This is the frame of a micro steering servo, between two covers of 22.7 × 12.2 mm. Datum: middle of the lower joint, z up, x toward the motor. The upper joint is at z = 10.2. Four 1.2 mm screws pass at (±10.15, ±4.9).

From below come:
- a motor, 10 mm round with 8 mm flats facing x, nose 4.0 × 1.0 mm, axis x = 6.35, front face z = 9.6
- a potentiometer, 9.0 × 9.2 mm with its four upright corners cut off by 1.6 mm, axis x = −5.25, top z = 9.6; two hooks 1.6 mm wide, outer faces at y = ±4.5, catch 1.13 mm above its top.

Above, a 1.2 mm shaft turns at x = −5.25, its 2.1 mm collar at z = 10.75. A fixed 1.0 mm pin at x = 0.75 starts at z = 8.6; a gear turns on it from z = 10.9. Their distance sets a gear mesh. Stall puts 18 N on the shaft and 9 N on the pin. Three 1.1 mm wires leave side by side at the −x end, on z = 0. Splashes occur. 200,000 a year.

Everything here locates from one deck, so I mould deck and walls together in nylon, which also makes a greased bearing. The deck is 1.1 mm thick with its top at z = 10.7. It stands 0.5 mm above the joint as a step that centres the upper cover and turns splashes.

The shaft's bore is 1.23 mm. The pin is pressed into a blind 0.99 mm hole, 2.25 mm deep, with a boss under the deck for that depth. One mould half forms both bores, so their 6.0 mm distance holds. A collar 0.15 mm high round the pin carries the gear.

The motor pocket is drafted and loose at first. Its last 2.8 mm are straight and 0.1 mm tight, so the can slides in easily and then grips. Ribs hold the potentiometer with the same 0.1 mm. The deck is sunk 0.15 mm under its barbs, so that they always catch. The screw holes are drafted from both ends, and half a slot in the end wall pinches the wires.

CAD program (build123d, mm):

```python
"""Middle case. Origin: the middle of the lower seam."""

import math
from collections import namedtuple
from build123d import *

CASE_L, CASE_W, CASE_R = 22.7, 12.2, 0.4
LOWER_SEAM = 5.5
UPPER_SEAM = 15.7
WALL = 1.0
GEAR_WALL = 0.8
DRAFT = 0.5
SEAM_BREAK = 0.1
ROOT_R = 0.25  # inside corners
LEAD_IN, SMALL_LEAD_IN = 0.3, 0.12
STEP_H, STEP_R, STEP_PLAY = 0.5, 0.5, 0.1  # both seams are stepped against splashes
DECK_PLAY = 0.03  # round the deck's step, which centres the upper cover over the deck's bores
SKIRT_T = 0.45  # of the middle case, round the cover's tongue
SCREW_INSET = 1.2
SCREW_CLEAR_D = 1.3
POST_R = 1.3
CORNERS = [(sx * (CASE_L / 2 - SCREW_INSET), sy * (CASE_W / 2 - SCREW_INSET)) for sx in (-1, 1) for sy in (-1, 1)]
Stage = namedtuple("Stage", "module pinion wheel angle shift short face")  # shift: + on the pinion, - on the wheel; short: off the pinion's tips, in modules
STAGES = [
    Stage(0.2, 9, 47, 20, 0.45, 0.08, 0.8),
    Stage(0.25, 9, 39, 25, 0.35, 0.11, 1.1),  # the larger pressure angle gives broader roots
    Stage(0.3, 10, 30, 25, 0.3, 0.05, 2.1),
    Stage(0.4, 7, 23, 25, 0.3, 0.12, 3.4),
]
RUN_PLAY, PILOT_PLAY = 0.03, 0.01  # on the diameter: of the shaft in its bore, and of the motor's nose
SEAT_GRIP, PIN_GRIP = 0.1, 0.01  # interference of seats and of small bores; a flat, hook or stop backs each
CENTRES = [s.module * (s.pinion + s.wheel) / 2 for s in STAGES]
OUTPUT_X = -CASE_L / 2 + 6.1
PIN_X = OUTPUT_X + CENTRES[-1]
MOTOR_X = PIN_X + CENTRES[0]
DECK_T = 1.1
DECK_TOP = UPPER_SEAM + STEP_H
DECK_UNDER = DECK_TOP - DECK_T
PARTITION_T = 0.9
PIN_D = 1.0
PIN_SEAT = 2.1
PIN_BOSS_D = 2.8
PIN_COLLAR_D = 2.4
PIN_COLLAR_H = 0.15
PIN_Z = DECK_TOP - PIN_SEAT
SHAFT_D = 1.2
MOTOR_D = 10.0
MOTOR_FLATS = 8.0
MOTOR_NOSE_D = 4.0
MOTOR_SEAT, MOTOR_PLAY = 2.8, 0.1
POT_L = 9.0
POT_W = 9.2
HOOK_Y = 4.0
HOOK_W = 1.6
HOOK_T = 0.5
HOOK_SLIT = 0.3
BARB = 0.35
HOOK_PLAY = 0.03
BARB_ROOM = 0.15  # the deck is sunk under each barb, so that it always catches
POT_RIB_T, POT_RIB_H, POT_RIB_X = 0.8, 2.8, 2.0
WIRE_D = 1.1
PINCH = 0.2
UP = (Align.CENTER, Align.CENTER, Align.MIN)
DOWN = (Align.CENTER, Align.CENTER, Align.MAX)
SLOPE = math.tan(math.radians(DRAFT))


def level(z):
    return Plane.XY.offset(z)


def top_edges(part):
    return part.edges().group_by(Axis.Z)[-1]


def bottom_edges(part):
    return part.edges().group_by(Axis.Z)[0]


def lead_in(d, size, opens):
    """The chamfer at the mouth of a hole that opens upward (1) or downward (-1)."""
    Cone(d / 2 + size, d / 2, size, rotation=(90 + 90 * opens, 0, 0), align=UP, mode=Mode.SUBTRACT)


def plan(inset=0.0):
    """The case in plan, set in all round."""
    with BuildSketch() as outline:
        RectangleRounded(CASE_L - 2 * inset, CASE_W - 2 * inset, CASE_R)
    return outline.sketch


def flatted(d, flats):
    """A circle with two flats that face along X."""
    with BuildSketch() as outline:
        Circle(d / 2)
        Rectangle(flats, 2 * d, mode=Mode.INTERSECT)
    return outline.sketch


def between_posts(wall, play=0.0):
    """The plan inside walls of this thickness, less the four screw posts."""
    with BuildSketch() as outline:
        Rectangle(CASE_L - 2 * (wall + play), CASE_W - 2 * (wall + play))
        with Locations(*CORNERS):
            Circle(POST_R + play, mode=Mode.SUBTRACT)
        fillet(outline.vertices(), STEP_R - play)
    return outline.sketch


def motor_outline(play=0.0):
    return flatted(MOTOR_D + 2 * play, MOTOR_FLATS + 2 * play)


def lead_slot():
    """Half in the cover and half in the middle case, which pinch the ribbon between them."""
    with BuildSketch() as outline:
        SlotOverall(3 * WIRE_D, WIRE_D - PINCH)
    return outline.sketch


height, under, deck = UPPER_SEAM - LOWER_SEAM, DECK_UNDER - LOWER_SEAM, DECK_TOP - LOWER_SEAM
pin_floor = PIN_Z - LOWER_SEAM
partition = MOTOR_X - MOTOR_FLATS / 2 - MOTOR_PLAY - PARTITION_T
with BuildPart() as room:  # for the potentiometer and the parts on a circuit board below it
    with BuildSketch():
        with Locations((-CASE_L / 2 + WALL, 0)):
            RectangleRounded(partition + CASE_L / 2 - WALL, CASE_W - 2 * WALL, CASE_R, align=(Align.MIN, Align.CENTER))
    extrude(amount=under, taper=DRAFT)
    fillet(top_edges(room), ROOT_R)
    with Locations(*((x, y, 0) for x, y in CORNERS[:2])):
        Cone(POST_R, POST_R + under * SLOPE, under, align=UP, mode=Mode.SUBTRACT)
    with Locations((PIN_X, 0, under)):
        Cylinder(PIN_BOSS_D / 2, under - pin_floor + WALL, align=DOWN, mode=Mode.SUBTRACT)
    with BuildPart(mode=Mode.SUBTRACT):  # ribs that grip the potentiometer
        with Locations((OUTPUT_X, 0, under)):
            with GridLocations(2 * POT_RIB_X, 0, 2, 1):
                Box(POT_RIB_T, CASE_W, POT_RIB_H, align=DOWN)
            Box(2 * (PIN_X - OUTPUT_X), POT_RIB_T, POT_RIB_H, align=DOWN)
            Box(POT_L - SEAT_GRIP, POT_W - SEAT_GRIP, POT_RIB_H, align=DOWN, mode=Mode.SUBTRACT)
        with BuildSketch(level(under - POT_RIB_H)):
            with Locations((OUTPUT_X, 0)):
                Rectangle(POT_L - SEAT_GRIP + 2 * LEAD_IN, POT_W - SEAT_GRIP + 2 * LEAD_IN)
        extrude(amount=LEAD_IN, taper=45, mode=Mode.SUBTRACT)
with BuildPart() as case:
    extrude(plan(), height, taper=DRAFT)
    chamfer(top_edges(case) + bottom_edges(case), SEAM_BREAK)
    extrude(level(height) * between_posts(GEAR_WALL, DECK_PLAY), STEP_H)
    chamfer(top_edges(case), SMALL_LEAD_IN)
    with Locations((PIN_X, 0, deck)):
        Cylinder(PIN_COLLAR_D / 2, PIN_COLLAR_H, align=UP)
    add(room, mode=Mode.SUBTRACT)
    extrude(between_posts(SKIRT_T), STEP_H + STEP_PLAY, mode=Mode.SUBTRACT)  # rebate for the cover's tongue
    # Motor pocket: drafted, then a straight seat that grips the can
    extrude(Pos(MOTOR_X, 0) * motor_outline(MOTOR_PLAY), under - MOTOR_SEAT, taper=DRAFT, mode=Mode.SUBTRACT)
    extrude(Pos(MOTOR_X, 0) * motor_outline(-SEAT_GRIP / 2), under, mode=Mode.SUBTRACT)
    with Locations((MOTOR_X, 0, under)):
        Cylinder((MOTOR_NOSE_D + PILOT_PLAY) / 2, DECK_T, align=UP, mode=Mode.SUBTRACT)
        lead_in(MOTOR_NOSE_D + PILOT_PLAY, LEAD_IN, -1)
    with Locations((OUTPUT_X, 0, under)):  # the output's lower bearing; its square rim carries the shaft's collar
        Cylinder((SHAFT_D + RUN_PLAY) / 2, DECK_T, align=UP, mode=Mode.SUBTRACT)
        with PolarLocations(HOOK_Y + HOOK_T + HOOK_PLAY, 2, start_angle=90):  # windows for the potentiometer's hooks
            Box(HOOK_T + BARB + SMALL_LEAD_IN, HOOK_W + HOOK_SLIT, DECK_T, align=(Align.MAX, Align.CENTER, Align.MIN), mode=Mode.SUBTRACT)
            with Locations((0, 0, DECK_T - BARB_ROOM)):  # sunk seats for their barbs
                Box(WALL, HOOK_W + HOOK_SLIT, BARB_ROOM, align=(Align.MIN, Align.CENTER, Align.MIN), mode=Mode.SUBTRACT)
    with Locations((PIN_X, 0, deck + PIN_COLLAR_H)):
        Cylinder((PIN_D - PIN_GRIP) / 2, PIN_SEAT + PIN_COLLAR_H, align=DOWN, mode=Mode.SUBTRACT)
        lead_in(PIN_D - PIN_GRIP, SMALL_LEAD_IN, 1)
    with Locations(*((x, y, height / 2) for x, y in CORNERS)):  # screw holes, drafted from both ends
        for turn in (0, 180):
            Cone(SCREW_CLEAR_D / 2, SCREW_CLEAR_D / 2 + height / 2 * SLOPE, height / 2, rotation=(turn, 0, 0), align=UP, mode=Mode.SUBTRACT)
    extrude(Plane.YZ.offset(-CASE_L / 2) * lead_slot(), 2 * WALL, mode=Mode.SUBTRACT)

result = case.part
```
